Two copper-alloy contact fingers in an outdoor fuse need a helper spring that keeps pushing even when they run hot. The fingers are 9 mm wide with a 21 mm gap, and each is bent to an L with an inside radius of 4.26 mm. Take the inner corner of that L as datum. The helper sits inside it, on the two rivets that already hold the fingers: 3 mm thick, 30 mm apart, 19 mm down the fixed leg. The load meets each free arm 23 mm out from the leg, where it presses the arm down 2 mm until it stands square to the leg, and at least 5 N per finger is wanted there. A terminal plate begins 43 mm down the leg. A 14 mm wide band on the fuse's swinging holder passes through the gap between the fingers, as far as 23 mm down the leg.

Heat is the reason for a second spring, so it is stainless spring steel 301, which keeps its force at temperatures where copper alloys begin to relax. It carries no current and needs no plating.

The outline follows the fingers: a fork 39 mm wide with two 9 mm prongs. A bridge across the back makes it one piece to place on two rivets. It is 0.76 mm thick. Its inside bend radius of 3.5 mm plus that thickness is 4.26 mm, so it nests in the fingers' bend without a gap.

Over 2 mm of travel each prong pushes with roughly 9 N. At the rivet hole, where 5.9 mm of width is left, this makes about 360 MPa, low for this steel.

The model shows the leaf free, with 95° between leg and arm. Bent square it would not push at all, since the load brings the arms down only until they are square. The extra 5° lifts each arm by 23 mm x tan 5° = 2 mm where the load meets it, and the load presses it back by those 2 mm.

The leaf is blanked along the grain, so the bend crosses the grain and does not crack. It ends 36 mm down the leg, 7 mm short of the terminal.

The model, in OpenSCAD:

```openscad
// Backup leaf, drawn free; the load presses its arms down until they stand square to the leg.
// The origin is the pivot of the fuse's holder. The fingers' inner corner lies at x = -36.1, z = -17.9;
// the leg runs down from it and the arms run toward +x.

$fn = 96;

SOCKET_X = 240;
INSERT_T = 12;
PADDLE_T = 9;
PADDLE_X = PADDLE_T - INSERT_T / 2;
PIVOT_X = 291;
CORNER = 3;
HINGE_X = SOCKET_X + PADDLE_X - PIVOT_X;
PLATE_T = 10;
HINGE_FRONT = -18;
NOTCH_W = 21;  // lets the holder's band pass
NOTCH_L = 26;
CAM = [-13, -4];
CAM_R = 12;
FINGER_T = 1.9;
LEAF_T = 0.76;
LEAF_R = 3.5;
ARM_SET = 5;  // degrees the bend is open beyond square; without them the arms would not push
FINGER_W = 9;
FINGER_Y = (NOTCH_W + FINGER_W) / 2;
FINGER_RIVET_Z = -37;
FINGER_HOLE = 3.1;
FINGER_X = HINGE_X + PLATE_T + FINGER_T / 2;
FINGER_Z = CAM[1] - CAM_R - FINGER_T / 2;
LEAF_X = FINGER_X + (FINGER_T + LEAF_T) / 2;
LEAF_Z = FINGER_Z - (FINGER_T + LEAF_T) / 2;
ARM_L = CAM[0] + 1 - LEAF_X;
LEAF_PATH = [[LEAF_X, -54], [LEAF_X, LEAF_Z], [LEAF_X, LEAF_Z] + ARM_L * [cos(ARM_SET), sin(ARM_SET)]];
TIP_R = 1;
eps = 0.01;

function arc(centre, r, from, to, steps = 24) =
    [for (i = [0:steps]) let (a = from + (to - from) * i / steps)
        centre + r * [cos(a), sin(a)]];

// What rounding takes off a corner at the origin, with the material toward +x and +y.
module corner_cut(r, thick) {
    linear_extrude(2 * thick, center = true)
        difference() {
            translate([-eps, -eps]) square(r + eps);
            translate([r, r]) circle(r);
        }
}

// A strip that runs up, then bends toward +x, with corner radii at its two ends.
module strip(path, thick, radius, width, corners) {
    start = path[0];
    end = path[2];
    t = thick / 2;
    open = atan2(end[1] - path[1][1], end[0] - path[1][0]);  // beyond square
    across = t * [-sin(open), cos(open)];
    centre = path[1] + (radius + t) * [1, -tan(45 - open / 2)];

    difference() {
        rotate([90, 0, 0])
            linear_extrude(width, center = true)
                polygon(concat(
                    [start - [t, 0]],
                    arc(centre, radius + thick, 180, 90 + open),
                    [end + across, end - across],
                    arc(centre, radius, 90 + open, 180),
                    [start + [t, 0]]
                ));
        for (side = [0, 1]) mirror([0, side, 0]) {
            translate([start[0], -width / 2, start[1]])
                rotate([90, 0, 90]) corner_cut(corners[0], thick);
            translate([end[0], width / 2, end[1]])
                rotate([0, -open, 0]) rotate([0, 0, 180]) corner_cut(corners[1], thick);
        }
    }
}

difference() {
    strip(LEAF_PATH, LEAF_T, LEAF_R, NOTCH_W + 2 * FINGER_W, [CORNER, TIP_R]);

    // notch between the fingers
    translate([HINGE_X, 0, HINGE_FRONT])
        rotate([90, 0, 90])
            linear_extrude(-HINGE_X)
                offset(r = CORNER)
                    square([NOTCH_W - 2 * CORNER, 2 * NOTCH_L - 2 * CORNER], center = true);

    for (side = [0, 1]) mirror([0, side, 0]) {
        // inner corners of the finger tips
        translate([LEAF_PATH[2][0], NOTCH_W / 2, LEAF_PATH[2][1]])
            rotate([0, -ARM_SET, 0]) rotate([0, 0, 90]) corner_cut(TIP_R, LEAF_T);
        // rivet holes
        translate([LEAF_X, FINGER_Y, FINGER_RIVET_Z])
            rotate([0, 90, 0])
                cylinder(d = FINGER_HOLE, h = 2 * LEAF_T, center = true);
    }
}
```
